The front of a drive tray needs a conductive screen that earths it to the bay walls, 37 mm either side of centre, and to the tray above, whose underside is 17.6 mm over its own, with contacts at most 15 mm apart; 200,000 a year. It is clamped between a plastic front and a steel wall; from the centre line (right positive), the wall's front face and the underside, both take 2 mm pegs 13.6 up and 2.2 mm screws 8.4 up, at −26 and 31 with 0.25 scatter, a 3.8 mm spring passes at −32.5 and 8.4 up, and two fibres between −32.6 and −27.8, 1 to 2.8 up. The wall is 0.8 thick and 16.8 high with 29 hexagonal vents of 4.5 mm in rows of 10, 9 and 10 at 5.3 pitch, centred at 2.4 and 8.4 up, and has side openings 3.6 high at 5.0 and 11.8 up; the plastic's top is 16.2 up from −26 to 29, back from 13.6 forward. The plastic also has pockets in its top corners, down to 15.4 up, from 31.2 to 35.3 either side and back from 7.6 forward; pockets in its sides at the height of the steel's openings, outward from 35.25 and back from 5.3 forward; and an underside raised 0.1, out to 35.3 either side and back from 10.2 forward.

The gap above the wall is only 0.8 mm and must close by spring contact, so I stamp 0.1 mm stainless 301 spring strip in a progressive die, with bends of 0.4 mm inner radius, four thicknesses.

Nine long fingers, 3.3 wide at 6.4 pitch, arch to 19.0 mm. The tray above squeezes them 1.4. After the first 0.3 their tails meet the wall's rear top edge, 13.6 mm from the root and 4.8 from the crown; the other 1.1 bends each finger as a beam fixed at the root and propped at the tail. At the crown, 8.8 mm from the root, that is 3 x 0.1 x 1.1 x (4.8 + 2 x 13.6) / (8.8 x 4.8 x (3 x 13.6 + 4.8)) = 0.55% strain, and the root sees as much. At 190 GPa this is about 1050 MPa. Full-hard 301 is sure of only 965 MPa yield, so the strip must be ordered with at least 1200. Their root fold is left whole, and one bar joins their tips so that none can snag. Two short fingers fill the top corners.

Two fingers on each side reach 37.46 mm, 0.46 beyond the wall, and their narrowed tips dip into the steel's side openings. Three flat skirts underneath give the next tray's fingers metal to land on.

The plate repeats the vents. Its left peg and screw holes are slots, 0.6 longer, for the scatter.

CAD program (FreeCAD, mm):

```python
"""Shield."""

import FreeCAD as App
import Part
from FreeCAD import Vector
from math import cos, radians, sin, tan

HEIGHT = 16.8  # a drive 15 high lies within rails and bezel
MID = HEIGHT / 2
VENT, VENT_R, VENT_PITCH, VENTS_X = 4.5, 0.7, 5.3, 2.4
VENT_ROWS = [[(VENTS_X + VENT_PITCH * (i - (count - 1) / 2), MID + row * VENT_PITCH * sin(radians(60))) for i in range(count)] for row, count in ((-1, 10), (0, 9), (1, 10))]
SCREWS_X = (-26, 31)
SCREW_HOLE = 2.4
LOCATOR_HOLE = 2.1
LOCATOR_Z = 13.6
PITCH_PLAY = 0.6  # the right holes set the bezel; the left ones are slots, longer by this, for its shrinkage and growth
PIPE_NOTCH_X, PIPE_NOTCH_Z = (-32.6, -27.8), (1, 2.8)
FOIL, FOIL_R = 0.1, 0.4
SHIELD_X = 35
FINGERS, FINGER_W, FINGER_PITCH, FIRST_FINGER_X = 9, 3.3, 6.4, -24.1
FINGERS_X = [FIRST_FINGER_X + FINGER_PITCH * i for i in range(FINGERS)]
FLANGE_X0, FLANGE_X1 = FINGERS_X[0] - FINGER_W / 2, FINGERS_X[-1] + FINGER_W / 2
FLANGE_SLOT_Y, TIP_BAR = (-6.5, -2), 1.2  # one bar ties the long fingers' tips
HEM_Y = -12.8  # the fold at their roots is left whole
RECESS = 0.6
FLANGE_Z = HEIGHT - RECESS + FOIL / 2
PLATE_BOTTOM, PLATE_TOP = FOIL + FOIL_R, HEIGHT - RECESS - FOIL_R
SHORT_FINGER_W, SIDE_FINGER_W, SIDE_FINGER_TIP_W, SIDE_FINGER_PITCH = 3.5, 3, 2, 6.8
SHORT_FINGERS_X = [(-SHIELD_X, SHORT_FINGER_W - SHIELD_X), (SHIELD_X - SHORT_FINGER_W, SHIELD_X)]
SKIRTS_X, SKIRT_Y = [(FLANGE_X0, FLANGE_X1), *SHORT_FINGERS_X], -10  # flush with the underside; all the next tray's fingers land on them
SIDE_FINGERS_Z = (MID - SIDE_FINGER_PITCH / 2, MID + SIDE_FINGER_PITCH / 2)
SIDE_FINGER_X, SIDE_FINGER_TAPER_Y = 35.6, 1
PLATE_Y, NOSE, NOSE_Y, SIDE_NOSE_Y = -FOIL / 2, 0.95, -13.4, -4.6
LONG_FINGER = [(PLATE_Y, MID), (PLATE_Y, FLANGE_Z, FOIL_R), (NOSE_Y, FLANGE_Z, FOIL_R), (NOSE_Y, FLANGE_Z + NOSE, FOIL_R), (-3.1, HEIGHT + 2.5, 7), (3.6, HEIGHT - 0.7)]
SHORT_FINGER = [(PLATE_Y, MID), (PLATE_Y, HEIGHT - 0.1, FOIL_R), (-3.2, HEIGHT + 1.2, 2), (-7, HEIGHT - 0.1)]
SKIRT = [(PLATE_Y, MID), (PLATE_Y, FOIL / 2, FOIL_R), (SKIRT_Y, FOIL / 2)]
SIDE_FINGER = [(0, PLATE_Y), (SIDE_FINGER_X, PLATE_Y, FOIL_R), (SIDE_FINGER_X, SIDE_NOSE_Y, FOIL_R), (SIDE_FINGER_X + NOSE, SIDE_NOSE_Y, FOIL_R), (37.6, -0.8, 5), (35.7, 6)]
SPRING_X = -32.5
SPRING_D = 3.8
BEZEL_X = 36.6
FRONT = -25
COLLAR_BORE = SPRING_D + 0.4


def span(x0, x1, y0, y1, z0, z1):
    """A box by its sides."""
    return Part.makeBox(x1 - x0, y1 - y0, z1 - z0, Vector(x0, y0, z0))


def strip(path, thickness):
    """The section of a bent strip, from its middle line."""
    points = [Vector(p[0], p[1], 0) for p in path]
    runs = [(b - a).normalize() for a, b in zip(points, points[1:])]
    normals = [Vector(-d.y, d.x, 0) * (thickness / 2) for d in runs]

    # points of the middle line, each with its way to the strip's left side; three to a bend
    line = [(points[0], normals[0])]
    for i in range(1, len(path) - 1):
        before, after = runs[i - 1], runs[i]
        radius = path[i][2] + thickness / 2
        half_turn = before.getAngle(after) / 2
        reach = radius * tan(half_turn)
        inward = (after - before).normalize()
        line += [
            (points[i] - before * reach, normals[i - 1]),
            (points[i] + inward * (radius / cos(half_turn) - radius), (normals[i - 1] + normals[i]).normalize() * (thickness / 2)),
            (points[i] + after * reach, normals[i]),
        ]
    line.append((points[-1], normals[-1]))

    left = [p + n for p, n in line]
    right = [p - n for p, n in reversed(line)]
    edges = []
    end = right[-1]
    for side in (left, right):
        edges.append(Part.LineSegment(end, side[0]).toShape())
        end = side[0]
        for i in range(1, len(side) - 1, 3):
            edges.append(Part.LineSegment(end, side[i]).toShape())
            edges.append(Part.Arc(side[i], side[i + 1], side[i + 2]).toShape())
            end = side[i + 2]
        edges.append(Part.LineSegment(end, side[-1]).toShape())
        end = side[-1]
    return Part.Face(Part.Wire(edges))


def wall_hole(x, z, diameter):
    return Part.makeCylinder(diameter / 2, 4 * FOIL, Vector(x, -2 * FOIL, z), Vector(0, 1, 0))


def wall_slot(x, z, length, diameter):
    r = diameter / 2
    x0, x1 = x - length / 2 + r, x + length / 2 - r
    y = -2 * FOIL
    a, b = Vector(x0, y, z - r), Vector(x1, y, z - r)
    c, d = Vector(x1, y, z + r), Vector(x0, y, z + r)
    outline = Part.Wire([
        Part.LineSegment(a, b).toShape(),
        Part.Arc(b, Vector(x1 + r, y, z), c).toShape(),
        Part.LineSegment(c, d).toShape(),
        Part.Arc(d, Vector(x0 - r, y, z), a).toShape(),
    ])
    return Part.Face(outline).extrude(Vector(0, 4 * FOIL, 0))


def wall_openings():
    """Vents, holes for screws and pegs, and the light pipes' notch, as seen from the front."""
    corner_r = VENT / cos(radians(30)) / 2
    corners = [Vector(corner_r * cos(radians(a)), -2 * FOIL, corner_r * sin(radians(a))) for a in range(30, 390, 60)]
    vent = Part.Face(Part.makePolygon(corners + corners[:1])).extrude(Vector(0, 4 * FOIL, 0))
    vent = vent.makeFillet(VENT_R, [e for e in vent.Edges if abs(e.tangentAt(e.FirstParameter).y) > 0.9])
    openings = [vent.translated(Vector(x, 0, z)) for row in VENT_ROWS for x, z in row]
    for z, hole in ((MID, SCREW_HOLE), (LOCATOR_Z, LOCATOR_HOLE)):
        openings.append(wall_slot(SCREWS_X[0], z, PITCH_PLAY + hole, hole))
        openings.append(wall_hole(SCREWS_X[1], z, hole))
    openings.append(span(*PIPE_NOTCH_X, -2 * FOIL, 2 * FOIL, *PIPE_NOTCH_Z))
    return Part.makeCompound(openings)


def band(path, x0, x1):
    section = strip(path, FOIL)
    # x, y of the section become y, z
    section.Placement = App.Placement(Vector(x0, 0, 0), App.Rotation(Vector(1, 1, 1), 120))
    return section.extrude(Vector(x1 - x0, 0, 0))


shield = span(-SHIELD_X, SHIELD_X, -FOIL, 0, PLATE_BOTTOM, PLATE_TOP)
shield = shield.fuse(band(LONG_FINGER, FLANGE_X0, FLANGE_X1)).removeSplitter()
for x0, x1 in SKIRTS_X:
    shield = shield.fuse(band(SKIRT, x0, x1)).removeSplitter()
for x0, x1 in SHORT_FINGERS_X:
    shield = shield.fuse(band(SHORT_FINGER, x0, x1)).removeSplitter()

# between two long fingers: from the fold to the tip bar, and a slot in the flange
gap = span(0, FINGER_PITCH - FINGER_W, HEM_Y, LONG_FINGER[-1][0] - TIP_BAR, FLANGE_Z + FOIL, 2 * HEIGHT)
gap = gap.fuse(span(0, FINGER_PITCH - FINGER_W, *FLANGE_SLOT_Y, MID, HEIGHT))
for x in FINGERS_X[:-1]:
    shield = shield.cut(gap.translated(Vector(x + FINGER_W / 2, 0, 0)))

outline = [Vector(0, y, s * w / 2) for s in (-1, 1) for y, w in [(FRONT, SIDE_FINGER_W), (SIDE_FINGER_TAPER_Y, SIDE_FINGER_W), (SIDE_FINGER[-1][1] + FOIL, SIDE_FINGER_TIP_W)][::-s]]
side_finger_outline = Part.Face(Part.makePolygon(outline + outline[:1])).extrude(Vector(2 * BEZEL_X, 0, 0))
side_finger = strip(SIDE_FINGER, FOIL).translated(Vector(0, 0, -SIDE_FINGER_W / 2)).extrude(Vector(0, 0, SIDE_FINGER_W))
side_finger = side_finger.common(side_finger_outline)
for z in SIDE_FINGERS_Z:
    for turn in (0, 180):
        finger = side_finger.rotated(Vector(0, 0, 0), Vector(0, 1, 0), turn).translated(Vector(0, 0, z))
        shield = shield.fuse(finger).removeSplitter()

shield = shield.cut(wall_openings())
shield = shield.cut(wall_hole(SPRING_X, MID, COLLAR_BORE))

result = shield.removeSplitter()
Part.show(result)
```
